Behind a rig's engine stand a cooler, a compressor and batteries, and each half of that bay needs a removable cover that lets cooling air through. Two upright arches, 20 mm thick and 640 mm apart between centres, carry it. From the rig's centre and the ground, their edge runs up at y = 1,437 to z = 2,327, slopes to y = 1,167 at z = 2,597, then runs level to the middle. Both corners are rounded by 10 mm. Each arch has M10 threads in its edge at z = 1,720 and 2,230, and on top at y = 600. The deck is at z = 1,620. The next cover begins 16 mm past the arch centre. The opposite half has its own cover. The yearly need is 24.

One sheet follows the arches from the deck to the middle, with two bends of 45°. A single piece needs no seam at the bends, and comes off with six bolts.

It is 3 mm S235. Its flat length is about 2.25 m and it weighs some 35 kg, which two people can lift. The folds stiffen it between the arches.

The width is 668 mm. This overlaps each arch by 14 mm past its centre, enough for the bolts, and leaves 2 mm to the next cover. The lower edge stays 5 mm above the deck, and the top edge 1 mm short of the middle.

Five slots, 24 × 300 mm, let air through the side wall. They stand between z = 1,850 and 2,150, clear of bolts and bends.

The holes are 11 mm, to take up the arches' position. Cut edges are broken by 0.3 mm, so that paint holds and hands are safe.

The model, in CadQuery:

```python
"""Short hood cover.

Here x is the brief's y, from the rig's centre, and y is its z, from the ground; z runs along the rig from midway between the arches.
"""

import math

import cadquery as cq
from cadquery.selectors import BoxSelector, NearestToPointSelector

CLEAR = {4: 4.5, 6: 6.6, 8: 9, 10: 11, 12: 13.5, 16: 17.5, 20: 22, 24: 26}
EDGE_BREAK = 0.3  # on the cut edges
FRAME_TOP = 1600
DECK_T = 20
DECK_Y = 1440
FLOOR_Z = FRAME_TOP + DECK_T
ARCHES_X = (-3580, -5470, -5500, -6140)
HOOD_TOP = 2600
HOOD_CHAMFER = 270
HOOD_T = 3
HOOD_BOLTS_Z = (1720, 2230)
HOOD_BOLT_Y = 600
SIDES = (1, -1)

span = ARCHES_X[2] - ARCHES_X[3]
count = int(span / 80) - 3
length = span + 28

# The inside of the covers, up the left side and over the top.
side = DECK_Y - HOOD_T
top = HOOD_TOP - HOOD_T
inner = [(side, top - HOOD_CHAMFER), (side - HOOD_CHAMFER, top)]
mitre = HOOD_T * math.tan(math.radians(22.5))
outer = [(DECK_Y, inner[0][1] + mitre), (inner[1][0] + mitre, HOOD_TOP)]

# Folded sheet
cover = (
    cq.Workplane("XY")
    .polyline([
        (side, FLOOR_Z + 5), *inner, (1, top),
        (1, HOOD_TOP), *outer[::-1], (DECK_Y, FLOOR_Z + 5),
    ])
    .close()
    .extrude(length / 2, both=True)
)
for corners, radius in ((inner, 4), (outer, 4 + HOOD_T)):
    first, second = (NearestToPointSelector((x, y, 0)) for x, y in corners)
    cover = cover.edges(first + second).fillet(radius)

# Slots in the side wall
slots = (
    cq.Workplane("YZ", origin=(side - 10, 2000, 0))
    .rarray(1, 80, 1, count)
    .rect(300, 24)
    .extrude(20)
    .edges("|X")
    .fillet(0.4 * 24)
)
cover = cover.cut(slots)

# Chamfers the cut edges on both faces of the sheet, but for its screw holes. It is done with a flap disc, before painting.
slot_edges = cover.edges(
    BoxSelector((side - 1, 1840, -span / 2), (DECK_Y + 1, 2160, span / 2))
).edges("not |X")
cover = (
    cover.edges("(|Z and (<X or <Y)) or ((<Z or >Z) and (not (<X or <Y)))")
    .add(slot_edges)
    .chamfer(EDGE_BREAK)
)

# Where the covers are bolted into the edge of an arch
side_holes = (
    cq.Workplane("YZ", origin=(side - 5, 0, 0))
    .pushPoints([(z, s * span / 2) for z in HOOD_BOLTS_Z for s in SIDES])
    .circle(CLEAR[10] / 2)
    .extrude(15)
)
top_holes = (
    cq.Workplane("XZ", origin=(0, top + 10, 0))
    .pushPoints([(HOOD_BOLT_Y, s * span / 2) for s in SIDES])
    .circle(CLEAR[10] / 2)
    .extrude(15)
)

result = cover.cut(side_holes).cut(top_holes)
```
